The block stands at the end of a robot table's travel, stops the table through a polyurethane buffer and holds the tunnel's end cap.

- Datum: deck top z = 0, tunnel middle x = 0, cap plane y = 0, y running inward.
- Deck: 6 mm aluminium, may be tapped; its window begins at y = 18. Its outer edge lies at y = 0.3 under the front blocks, but at y = 7.3 under the rear ones. Beyond that edge comes the rear panel's folded sheet, flush with the deck.
- Buffer: 12 diameter, 10 high, M4 stud 8 long, 500 N/mm. Its base must lie at y = 16. It meets a carriage edge that spans z = 5 to 13.
- Cap: M3 screws at x = ±42.5, z = 6.5.
- Cover above: inner sides at x = ±48, underside at z = 24.5.
- Load: 11 kg at 600 mm/s, about 1.4 kN on the buffer.
- Need: 1,200 a year.

The block must take 1.4 kN pointing outward, just above the deck, in a strip only 16 mm deep. I mill it from 6061-T6 bar as a plain block of 94 × 16 × 16, which leaves 1 mm to the cover on each side.

The buffer's thread sits at z = 9.5, close to the middle of the carriage edge, so the tipping lever stays short. Two M4 screws go down into the deck at y = 11, as far from the outer edge as their heads allow. At the front they see 1,400 × 9.5 / 10.7 = 1.2 kN together, or 0.6 kN each. At the rear the block tips over the deck's edge at y = 7.3, as I don't count on the panel's sheet to bear it. There they see 1,400 × 9.5 / 3.7 = 3.6 kN together, or 1.8 kN each. An M4 screw of class 8.8 is tightened to about 4 kN, so they hold. Their heads are sunk 6 mm, and 10 mm of metal stays under them.

The buffer's thread is 9 deep for the 8 mm stud. The cap's two M3 threads are 8 deep. The block is tumbled and anodised with its threads masked.

The model, in CadQuery:

```python
"""Y end block. Holds a cap and a buffer.

Here y = 0 is the middle of the tunnel's length; the cap plane lies at y = -241.
"""

import math
import cadquery as cq

FRONT = (0, -1, 0)
BACK = (0, 1, 0)
SIDES = (-1, 1)

PITCH = {3: 0.5, 4: 0.7, 5: 0.8, 6: 1, 8: 1.25}
CLEARANCE = {3: 3.4, 4: 4.5, 5: 5.5, 6: 6.6}
COUNTERBORE = {3: 6, 4: 8, 5: 10, 6: 11}
Y_COVER_HALF_L = 241
END_BLOCK_Y, END_BLOCK_H, END_BLOCK_GRIP = 225, 16, 10
Y_LIP_X = 48
END_BLOCK_SEATS = [(side * 28, -230) for side in SIDES]
CAP_LOW_SEATS = [(side * 42.5, -Y_COVER_HALF_L, 6.5) for side in SIDES]
Y_BUFFER_SEAT = (0, -END_BLOCK_Y, 9.5)


def tapped(seat, way, d, depth):
    """A thread below the seat; it ends in its core hole."""
    core, bottom = (d - PITCH[d]) / 2, -depth - 2 * PITCH[d]
    thread = (
        cq.Workplane("XZ")
        .polyline([
            (0, 0),
            (d / 2, 0),
            (d / 2, -depth),
            (core, -depth),
            (core, bottom),
            (0, bottom - core * math.tan(math.radians(20))),
        ])
        .close()
        .revolve(360, (0, 0, 0), (0, 1, 0))
    )
    place = cq.Plane(origin=seat, xDir=(1, 0, 0), normal=way).location
    return cq.Workplane(obj=thread.val().moved(place))


part = (
    cq.Workplane("XY", origin=(0, -(Y_COVER_HALF_L + END_BLOCK_Y) / 2, 0))
    .rect(2 * (Y_LIP_X - 1), Y_COVER_HALF_L - END_BLOCK_Y)
    .extrude(END_BLOCK_H)
    .faces(">Z")
    .workplane(origin=(0, 0, 0))
    .pushPoints(END_BLOCK_SEATS)
    .cboreHole(CLEARANCE[4], COUNTERBORE[4], END_BLOCK_H - END_BLOCK_GRIP)
)
for seat in CAP_LOW_SEATS:
    part = part.cut(tapped(seat, FRONT, 3, 8))
part = part.cut(tapped(Y_BUFFER_SEAT, BACK, 4, 9))

result = part
```
